At the tip of each robot flipper an idler sprocket turns the track round. Two equal toothed rings on a common hub carry the two strands of its chain. Design the ring.

- Chain: ISO 606 06B, pitch 9.525 mm, 5.72 mm between inner plates, strands 10.24 mm apart.
- Thirty teeth, in line on both rings.
- Hub: a 5.24 mm flange, 67 mm across, with one ring on each face. A 40 mm boss passes through both.
- The flange has six M5 threads through it, evenly spaced on a 56 mm circle, and shared by both rings.
- Load: up to 350 N of chain pull per strand, at 93 rpm, in grit.
- Eight a year.

Grit between roller and tooth will decide this ring's life, so hardness comes first. Wear plate of 450 HB arrives hard, and a laser cuts the teeth without any heat treatment afterwards.

Plate of 5 mm suits the 5.72 mm chain, and with the 5.24 mm flange it puts the strands exactly 10.24 mm apart. The teeth are then tapered on the lathe by up to about 0.9 mm on each side, from the pitch circle outward, to lead the chain on.

Three countersunk M5 holes alternate with three plain 5.5 mm ones. Turned over, the same ring fits the other face: its screws take the three remaining threads, and its teeth still line up. The 40.3 mm bore has 0.15 mm of room round the boss, so the countersinks do the centring.

The model, in build123d:

```python
"""Tip ring."""

import functools
import math
from build123d import *

CLEAR = {3: 3.4, 4: 4.5, 5: 5.5, 6: 6.6, 8: 9, 10: 10.5}
SUNK_HEAD_RATIO = 2.24
PITCH = 9.525
HUB_TEETH, TIP_TEETH = 56, 30
DRIVE_TEETH, PINION_TEETH = 39, 13
HUB_R, TIP_R, DRIVE_R, PINION_R = (PITCH / 2 / math.sin(math.pi / n) for n in (HUB_TEETH, TIP_TEETH, DRIVE_TEETH, PINION_TEETH))
TOOTH_SEAT_R, TOOTH_TOP, TOOTH_BEVEL = 3.25, 3.5, 0.9
RING_T, RING_PLAY = 5, 0.3
TIP_HUB_D = 40
TIP_CIRCLE = 56


def bolt_circle(d, count, z=0, start=0):
    return [Rot(0, 0, start + 360 * k / count) * Pos(d / 2, 0, z) for k in range(count)]


def barrel(d, z0, z1, mode=Mode.ADD):
    with Locations((0, 0, (z0 + z1) / 2)):
        Cylinder(d / 2, abs(z1 - z0), mode=mode)


def bore(d, z0, z1):
    barrel(d, z0, z1, Mode.SUBTRACT)


def drill(d, depth, places):
    with Locations(*places):
        bore(d, -depth, 0)


def countersink(m, depth, places):
    """Clearance holes for ISO 10642 heads."""
    drill(CLEAR[m], depth, places)
    r = SUNK_HEAD_RATIO * m / 2
    with Locations(*places):
        Cone(0, r, r, align=(Align.CENTER, Align.CENTER, Align.MAX), mode=Mode.SUBTRACT)


def bevel_teeth(pitch_r):
    """Both sides of a sprocket's teeth taper from the pitch circle outward, to lead the chain on."""
    r, rise = pitch_r + 2 * TOOTH_TOP, 2 * TOOTH_BEVEL
    with BuildSketch(Plane.XZ) as wedges:
        Polygon((pitch_r, 0), (r, 0), (r, rise), align=None)
        Polygon((pitch_r, RING_T), (r, RING_T - rise), (r, RING_T), align=None)
    revolve(wedges.sketch, mode=Mode.SUBTRACT)


def polar(r, angle):
    return Vector(r * math.cos(angle), r * math.sin(angle))


def toothed_sketch(tooth, count):
    with BuildSketch() as wheel:
        add(Face(Wire([Rot(0, 0, 360 * k / count) * edge for k in range(count) for edge in tooth.edges()])))
    return wheel.sketch


@functools.cache
def sprocket_sketch(teeth):
    """Teeth for 06B chain, with a roller seat on +X; each flank is an arc about the next roller."""
    step = math.tau / teeth
    r = PITCH / 2 / math.sin(step / 2)
    top, flank = r + TOOTH_TOP, PITCH - TOOTH_SEAT_R
    corner = math.acos((r * r + top * top - flank * flank) / (2 * r * top))
    before, seat, after = (polar(r, n * step) for n in (-1, 0, 1))
    chord = (after - seat) / PITCH
    rise, fall = polar(top, step - corner), polar(top, corner)
    with BuildLine() as tooth:
        ThreePointArc(seat + (before - seat) * (TOOTH_SEAT_R / PITCH), polar(r - TOOTH_SEAT_R, 0), seat + chord * TOOTH_SEAT_R)
        RadiusArc(seat + chord * TOOTH_SEAT_R, rise, -flank)
        Line(rise, fall)
        RadiusArc(fall, seat + chord * flank, -flank)
    return toothed_sketch(tooth, teeth)


with BuildPart() as ring:
    extrude(sprocket_sketch(TIP_TEETH), RING_T)
    bore(TIP_HUB_D + RING_PLAY, 0, RING_T)
    bevel_teeth(TIP_R)
    countersink(5, RING_T, bolt_circle(TIP_CIRCLE, 3, RING_T))
    drill(CLEAR[5], RING_T, bolt_circle(TIP_CIRCLE, 3, RING_T, 60))

result = ring.part
```
